Cables enter a robot's turning forearm through the middle of its last gear, which runs in oil. This part leads them through the lid and keeps the oil away from them.

Datum: the gear's outer face. The gear has a bore of 58 mm, 35 deep, with a 0.8 mm chamfer at its mouth, and turns up to 300° each way at 25 rpm. The fixed lid lies from 5 to 25 mm outside the datum and has a 64 mm hole. In it sits a lip seal, 60 × 80 × 8 mm, between 6 and 14 mm. The lid goes on last, over this part.

The harness is 18 mm thick and twists as the forearm turns, so give it room and no sharp edges. There is no space for screws. 200 a year.

The seal's lip needs a hard, ground surface that turns with the gear, so the sleeve is fixed to the gear and the seal stays in the lid. I turn it from 16MnCr5 tube, case-harden it, and grind the running surface and the seat.

The outer part is 60 mm across for the lip and 29 long, so it ends almost 4 mm outside the lid and the cables never touch the lid's edge. Its end is tapered for the seal, which slides on lip first when the lid is fitted. A 0.8 mm chamfer at 45° would be too little: it would leave the end 58.4 mm across, where the lip can catch and fold, and then leak. So a smooth taper goes down to 56 mm, 5.5 mm long at 20°, and stops about 9 mm short of the seal. Where it meets the running surface, its edge is rounded to 2 mm and polished after grinding, so that it can't cut the lip.

The inner part is 58.04 mm across and 24 long, pressed into the gear with 0.04 mm of interference. That holds it and closes the joint to oil without screws. The 1 mm step between the two diameters stops it. The step's edge is chamfered, so it comes to rest on the chamfer of the gear's bore, 0.2 mm inside the gear's face, which does the seal no harm.

The bore is 48 mm throughout, which leaves walls of 5 and 6 mm, 4 mm at the taper's tip, and plenty of room for an 18 mm harness to twist.

The part in build123d (millimetres):

```python
"""Cable sleeve, from its outer end at z = 0 up into the gear. Its step, at z = 29, lies 0.2 inside the gear's outer face, the brief's datum."""

import math
from collections import namedtuple
from itertools import accumulate
from build123d import *

Bearing = namedtuple("Bearing", "bore outside width")
LEAD = 0.8
PRESS = 0.04
SLEEVE_SEAL = Bearing(60, 80, 8)
CASE_REAR = -210
TUBE_WHEEL_X = -205
LID_T = 20
SLEEVE_TIP, SLEEVE_TAPER = 56, 5.5  # the outer end's diameter, and the length of the taper that leads the seal's lip on


def stepped(outside, inside=(), edge=LEAD):
    """A turned profile from (diameter, length) steps, each list from z = 0 up, with its outer corners chamfered."""
    side = lambda steps: [(d / 2, z - part) for (d, length), z in zip(steps, accumulate(s[1] for s in steps)) for part in (length, 0)]
    corners = side(outside) + side(inside or [(0, sum(s[1] for s in outside))])[::-1]
    profile = []
    for a, b, c in zip(corners[-1:] + corners, corners, corners[1:] + corners[:1]):
        outer = (b[0] - a[0]) * (c[1] - b[1]) > (b[1] - a[1]) * (c[0] - b[0])
        size = min(edge, math.dist(a, b) / 2.5, math.dist(b, c) / 2.5)
        profile += [tuple(p + (q - p) * size / math.dist(b, far) for p, q in zip(b, far)) for far in (a, c)] if outer and b[0] else [b]
    return profile


SLEEVE_L = TUBE_WHEEL_X - CASE_REAR + LID_T + 4
SLEEVE_SHAPE = stepped([(SLEEVE_SEAL.bore, SLEEVE_L), (SLEEVE_SEAL.bore - 2 + PRESS, 24)], [(48, SLEEVE_L + 24)])
SLEEVE_SHAPE[:2] = [(SLEEVE_TIP / 2, 0), (SLEEVE_SEAL.bore / 2, SLEEVE_TAPER, 2)]  # the taper replaces the outer end's chamfer; its rounded edge is polished after grinding


def polygon(plane, corners):
    """An outline through (u, v), or (u, v, radius) where the corner is rounded."""
    with BuildSketch(plane) as outline:
        with BuildLine():
            Polyline(*[c[:2] for c in corners], close=True)
        make_face()
        for u, v, radius in (c for c in corners if len(c) == 3):
            fillet(outline.vertices().sort_by_distance((u, v, 0))[0], radius)
    return outline.sketch


def turn(plane, profile, mode=Mode.ADD):
    """Revolves a profile of (radius, height) about the plane's normal."""
    revolve(polygon(Plane(plane.origin, plane.x_dir, -plane.y_dir), profile), Axis(plane.origin, plane.z_dir), mode=mode)


with BuildPart() as sleeve:
    turn(Plane.XY, SLEEVE_SHAPE)

result = sleeve.part
```
